- Job: wipe water, salt and lining dust off a brake piston before they reach the pressure seal behind.
- Piston: ground, 34.93 mm across. It moves a fraction of a millimetre at each stop and creeps out some 8 mm over the pads' life.
- Seat: a groove 38.6 mm across and 2 mm wide, 1.5 mm inside the mouth of a 35 mm bore.
- It holds no pressure. It should add little drag, because the piston is drawn back only by its pressure seal.
- Brake fluid may wet it at assembly; the pad is close and hot.
- Needed: 4,800 a year.

Low drag asks for a lip that bends, not a solid ring that is squeezed. A back 0.9 mm deep and 1.6 mm wide sits in the groove, and from it a lip runs inward, tapering from 0.9 to 0.6 mm.

The free bore is 34.5 mm, so the lip is pushed out by 0.2 mm all round: enough to touch everywhere, little enough to bend easily. The back is 0.4 mm narrower than the groove.

EPDM suits the brake fluid. The ring is compression moulded with one flat face, where the mould parts. Everything else rises from that face without an undercut, so the ring comes straight out.

The part in FreeCAD (millimetres):

```python
"""Dust seal. A back that sits in the groove, and a thin lip that bends to wipe the piston."""

import FreeCAD as App
import Part
from FreeCAD import Vector

DUST_GROOVE = (38.6, 28, 2)
DUST_BORE, DUST_BACK, DUST_W, DUST_LIP = 34.5, 0.9, 1.6, 0.6  # as moulded


def turned(profile):
    """Revolves a closed (radius, z) profile about Z."""
    points = [Vector(x, 0, z) for x, z in profile]
    face = Part.Face(Part.makePolygon(points + points[:1]))
    return face.revolve(Vector(0, 0, 0), Vector(0, 0, 1), 360)


r, outer = DUST_BORE / 2, DUST_GROOVE[0] / 2

result = turned([(r, 0), (outer, 0), (outer, DUST_W), (outer - DUST_BACK, DUST_W), (outer - DUST_BACK, 1.5 * DUST_LIP), (r, DUST_LIP)])
Part.show(result)
```
